This is the fixed channel of a 1U server rail, 200,000 a year, in a space 10 mm deep and 44.45 mm high that ends 830 mm behind the front post; the maker forms coil and has no furnace. A sliding member, fed in from the rear, runs 400 mm in it on two rows of 3 mm balls, 34.94 mm apart and 7.65 mm below the rack-side face; it must stop with its rear end at 720 mm, and again when its 10 mm wide tab, centred 1 mm off the centreline and reaching to 1.6 mm below that face, arrives at 217 mm, where the ball strips' front ends stand at 12 mm. There its lock arm also catches the front stop from ahead, about 3 mm off the centreline on the other side. Its web lies 2.9 mm below the rack-side face; its shoulders, 12 to 14 mm off the centreline, lie 1.3 mm below it. The balls press with 266 N at 40 mm and 177 N the other way at 284 mm, the front stop takes 200 N, and 3 mm rivets come at 10, 53, 452, 502 and 552 mm on the centreline and, on either side according to hand, 9 mm off it at 64 mm and 13 mm off at 29 mm.

A long piece with one section suits roll forming, so I use 1 mm S355 coil, punched flat, formed to 40 x 10 mm and zinc plated. It runs from 6 to 790 mm. The edges wrap the balls at 1.53 mm radius, so the slide cannot fall out sideways.

Stops are tabs bent from windows in the web. They stay flat until the sliding member is in. The front one is 10 mm wide and reaches 2.6 mm below the rack-side face, which gives 1 mm of overlap. At its tip 200 N bends it with 200 × 2.1 / 1.67 = 252 MPa, below the 355 MPa yield. Two more tabs meet the sliding member at 720 mm.

Dimples pressed 1.2 mm into the raceways, 0.5 mm ahead of the strips, keep these in. The nine rivet holes include both hands' patterns, so one piece serves left and right. They are countersunk from inside, to keep the rivets out of the slide's way.

CAD program (FreeCAD, mm):

```python
"""Outer member. The stops and dimples are closed once the middle member, which slides in it, and its balls are in.

x runs across from the centreline, y back from the front post, and z from the server's side to the rack-side face at z = 10."""

import math
import FreeCAD as App
import Part
from FreeCAD import Vector

HANDS = (1, -1)
T, BEND, TAB_BEND = 1, 1, 0.8
SLIDE_W, SLIDE_T, WALL_X = 40, 10, 17.7
RACE = 1.53
WRAP = 30
LIP = 1.05
OUTER_BALL_Z = 2.35
WEB_Z = SLIDE_T - T / 2
SLOPE = math.tan(math.radians(WRAP))
APEX = (RACE + T / 2) / math.cos(math.radians(WRAP))
LIP_Z = ((RACE + T / 2) * SLOPE + LIP) * math.cos(math.radians(WRAP))
OUTER_BALL_X = SLIDE_W / 2 - T - RACE
STROKE = 400  # each stage
RIVET_HOLE = 3.1
SINK = 4.3
OUTER_Y = (6, 790)
LOCK_TAB_Y, MIDDLE_Y = 216.5, (-19, 720)
STOP_TAB = (-1, 10)  # x and width of the two tabs that meet when the middle member is right out
OUTER_WINDOWS = [(-7, 202, 7, 224), (3.5, 716, 15.1, 723), (-15.1, 716, -7.7, 723),
                 *[(x - 3.5, y - 3.5, x + 3.5, y + 3.5) for x in (-5.5, 5.5) for y in (765, 779)]]
OUTER_TABS = [(*STOP_TAB, 224, LOCK_TAB_Y, 7.4),
              *[(s * 11.4, 5.4, 723, MIDDLE_Y[1] + T / 2, 6.7) for s in HANDS]]  # these two stop its shoulders at home
DIMPLE, DIMPLE_H = 2, 1.2  # ends the run of a ball strip
BALL_END = 4
STRIP_Y = 212
DIMPLE_GAP = BALL_END + DIMPLE / 2 + 0.5  # from the last ball, beyond the end of the strip
PINS_AT = ((-9, 64), (-13, 29))
FRONT_RIVET_Y = 10
LEAF_RIVET_Y = 53
GUIDE_Y = 452
GUIDE_PITCH = 50
GUIDE_RIVETS_Y = [k * GUIDE_PITCH for k in range(3)]


def both_sides(half):
    return [(-c[0], *c[1:]) for c in half[::-1]] + half


def raceway(x, z, side, up):
    """The corner round a ball and the lip beyond it. side: 1 if the strip passes outside the ball."""
    apex = x + side * APEX
    return [(apex, z, RACE), (apex - side * LIP_Z * SLOPE, z + up * LIP_Z)]


OUTER = both_sides([(WALL_X, WEB_Z, BEND), (WALL_X, OUTER_BALL_Z + (OUTER_BALL_X + APEX - WALL_X) / SLOPE, BEND),
                    *raceway(OUTER_BALL_X, OUTER_BALL_Z, 1, -1)])
BRACKET_RIVETS_AT = [(0, FRONT_RIVET_Y), (0, LEAF_RIVET_Y), *PINS_AT]
OUTER_RIVETS_AT = [*BRACKET_RIVETS_AT, *[(-x, y) for x, y in PINS_AT], *[(0, GUIDE_Y + y) for y in GUIDE_RIVETS_Y]]


def outline(corners):
    """A polygon from (x, y, radius) corners."""
    points = [Vector(x, y, 0) for x, y, _ in corners]
    bends = []  # start, middle and end of each corner
    for before, p, after, corner in zip(points[-1:] + points, points, points[1:] + points[:1], corners):
        r = corner[2]
        a = (before - p).normalize()
        b = (after - p).normalize()
        half = a.getAngle(b) / 2
        if r:
            trim = r / math.tan(half)
            middle = p + (a + b).normalize() * (r / math.sin(half) - r)
            bends.append((p + a * trim, middle, p + b * trim))
        else:
            bends.append((p, None, p))
    edges = []
    for (start, middle, end), following in zip(bends, bends[1:] + bends[:1]):
        if middle is not None:
            edges.append(Part.Arc(start, middle, end).toShape())
        edges.append(Part.LineSegment(end, following[0]).toShape())
    return Part.Face(Part.Wire(edges))


def strip(corners, t):
    """The section of a bent strip, from the corners of its middle line and their inside radii."""
    points = [Vector(c[0], c[1], 0) for c in corners]
    ways = [(b - a).normalize() for a, b in zip(points, points[1:])]
    right, left = [], []
    for corner, p, a, b in zip(corners, points, ways[:1] + ways, ways + ways[-1:]):
        miter = Vector(-(a.y + b.y), a.x + b.x, 0) * (t / 2 / (1 + a.dot(b)))
        turn = math.copysign(1, a.cross(b).z)  # 1 to the left
        for edge, s in ((right, -1), (left, 1)):
            q = p + miter * s
            r = corner[2] + (1 - s * turn) * t / 2 if len(corner) > 2 else 0
            edge.append((q.x, q.y, r))
    return outline(right + left[::-1])


def channel(corners, t, y0, y1):
    section = strip(corners, t)
    section.Placement = App.Placement(Vector(0, y1, 0), App.Rotation(Vector(1, 0, 0), 90))
    return section.extrude(Vector(0, y0 - y1, 0))


def band(corners, t, width, x=0):
    section = strip(corners, t)
    section.Placement = App.Placement(Vector(x - width / 2, 0, 0), App.Rotation(Vector(1, 1, 1), 120))
    return section.extrude(Vector(width, 0, 0))


def block(window, z0, z1, r):
    """A window's rectangle, extruded from z0 to z1."""
    x0, y0, x1, y1 = window
    face = outline([(x0, y0, r), (x1, y0, r), (x1, y1, r), (x0, y1, r)])
    face.translate(Vector(0, 0, z0))
    return face.extrude(Vector(0, 0, z1 - z0))


def stop_tab(tab, web_z):
    x, width, root, y, tip = tab
    return band([(root, web_z), (y, web_z, TAB_BEND), (y, tip)], T, width, x)


member = channel(OUTER, T, *OUTER_Y)
for window in OUTER_WINDOWS:
    member = member.cut(block(window, WEB_Z - T, WEB_Z + T, r=0.5))
for tab in OUTER_TABS:
    member = member.fuse(stop_tab(tab, WEB_Z))
member = member.removeSplitter()

# The rivets' holes, countersunk from inside the channel
for x, y in OUTER_RIVETS_AT:
    inside = Vector(x, y, SLIDE_T - T)
    member = member.cut(Part.makeCylinder(RIVET_HOLE / 2, 2 * T, inside))
    member = member.cut(Part.makeCone(SINK / 2, 0, SINK / 2, inside))

# Two dimples staked into the outer raceways from outside, and their pits
dimple_x = OUTER_BALL_X + RACE
dimple_y = STRIP_Y - STROKE / 2 + BALL_END - DIMPLE_GAP
for s in HANDS:
    bump = Part.makeCylinder(
        DIMPLE / 2, DIMPLE_H + T / 2, Vector(s * (dimple_x + T / 2), dimple_y, OUTER_BALL_Z), Vector(-s, 0, 0)
    )
    pit = Part.makeCylinder(
        DIMPLE / 3, 2 * DIMPLE_H, Vector(s * (dimple_x + T - DIMPLE_H), dimple_y, OUTER_BALL_Z), Vector(s, 0, 0)
    )
    member = member.fuse(bump).cut(pit)

result = member.removeSplitter()
Part.show(result)
```
